The stator of a small servo motor is a ring of twelve teeth. Each tooth is a separate stack, wound on its own before the ring is closed. Design the sheet.

- Ring: bore 40 mm, 28 mm long, shrunk into an aluminium housing of 78 bore with about 0.1 of grip.
- Eight-pole rotor, about 0.85 T in the gap, field at 332 Hz.
- Each tooth carries 80 turns of 0.63 mm wire, over 0.2 mm paper.
- The closed ring is laser-welded at its joints. The beads must not touch the housing.
- A moulded cap on each end of the tooth needs a place to locate.
- Sheets must hold together as a stack before winding, without extra parts.
- 5,000 motors a year, so some 3.4 million sheets if they are 0.5 thick.

At millions of sheets a year only stamping makes sense. The material is insulated M400-50A, 0.5 thick, and 56 sheets make the 28 mm.

The tooth is 6.6 wide. Its share of the bore is 10.5, so it carries about 10.5 × 0.85 / 6.6 = 1.35 T, short of saturation. Its tip widens to 8, which holds the coil in and leaves a slot opening of 2.4. The yoke is 5.5 thick behind the tooth, and its straight inner face lets the coil lie flat.

A tongue of 0.8 radius on one side enters a groove of 0.85 on the next segment and lines up the ring. Where two segments meet, the back is cut 0.6 deep over a width of 2, so the weld bead lies below the fit.

Two dimples, half-sheared by 0.25, press into the pits of the sheet before and lock the stack in the die. With dimples in every sheet, each stack would also lock to the one before it. So in the first sheet of every 56 the die punches them right through, as 2 mm holes, which still hold the next sheet's dimples. The program builds both sheets, and its result is the one that makes up the other 55. A 2 mm hole in the yoke pilots the strip and then takes the cap's peg.

CAD program (OpenSCAD, mm):

```openscad
// Stator lamination.

$fn = 96;
ARC_STEPS = 48;  // per arc of the outline
eps = 0.01;

STATOR_D = 78;
TEETH = 12;
SHEET_T = 0.5;
HALF_PITCH = 180 / TEETH;
BORE_D = 40;
TOOTH_W = 6.6;
TIP_HALF = 4;
TIP_BACK = 21.4;
YOKE_IN = 33.5;
YOKE_HALF = YOKE_IN * tan(HALF_PITCH);
SHRINK_FIT = 0.1;  // the housing goes on at 150 C, and still grips the ring at its running heat of 100 C
TONGUE_AT = 36.5;
TONGUE_R = 0.8;
TONGUE_PLAY = 0.05;
// a groove along each joint keeps the laser's bead under the shrink fit
SEAM_W = 2;
SEAM_DEPTH = 0.6;
// half-sheared; each presses into the pit of the sheet before
DIMPLES = [[24.5, 0], [31, 0]];
DIMPLE_D = 2;
DIMPLE_H = 0.25;
PEG_AT = [36.1, 0];
PEG_D = 2;

function polar(r, angle) = [r * cos(angle), r * sin(angle)];

// Points from -half to half, in degrees about the X axis.
function arc(r, half) = [for (i = [0:ARC_STEPS]) polar(r, half * (2 * i / ARC_STEPS - 1))];

// One tooth with its share of the yoke, along X; a tongue on one side and a groove on the other.
module segment_outline() {
    back = (STATOR_D + SHRINK_FIT) / 2;
    side = [[TIP_BACK, TIP_HALF], [TIP_BACK, TOOTH_W / 2], [YOKE_IN, TOOTH_W / 2], [YOKE_IN, YOKE_HALF]];
    difference() {
        union() {
            polygon(concat(
                [for (p = side) [p[0], -p[1]]],
                arc(back, HALF_PITCH),
                [for (i = [len(side) - 1:-1:0]) side[i]],
                arc(BORE_D / 2, -asin(TIP_HALF / (BORE_D / 2)))
            ));
            translate(polar(TONGUE_AT, HALF_PITCH))
                circle(TONGUE_R);
        }
        translate(polar(TONGUE_AT, -HALF_PITCH))
            circle(TONGUE_R + TONGUE_PLAY);
        for (angle = [-HALF_PITCH, HALF_PITCH])
            rotate(angle)
                translate([back, 0])
                    seam();
    }
}

module seam() {
    r = SEAM_DEPTH - 0.1;
    offset(r = r)
        square([2 * SEAM_DEPTH - 2 * r, SEAM_W - 2 * r], center = true);
}

// first: the sheet that starts a stack has holes for dimples, so that it doesn't lock to the stack before.
module stator_lamination(first = false) {
    difference() {
        union() {
            linear_extrude(SHEET_T)
                segment_outline();
            if (!first)
                for (p = DIMPLES)
                    translate(p)
                        cylinder(d = DIMPLE_D, h = SHEET_T + DIMPLE_H);
        }
        translate([PEG_AT[0], PEG_AT[1], -eps])
            cylinder(d = PEG_D, h = SHEET_T + 2 * eps);
        for (p = DIMPLES)
            translate([p[0], p[1], -eps])
                cylinder(d = DIMPLE_D, h = first ? SHEET_T + 2 * eps : DIMPLE_H + eps);
    }
}

stator_lamination();  // 55 in every 56; the other one is first
```
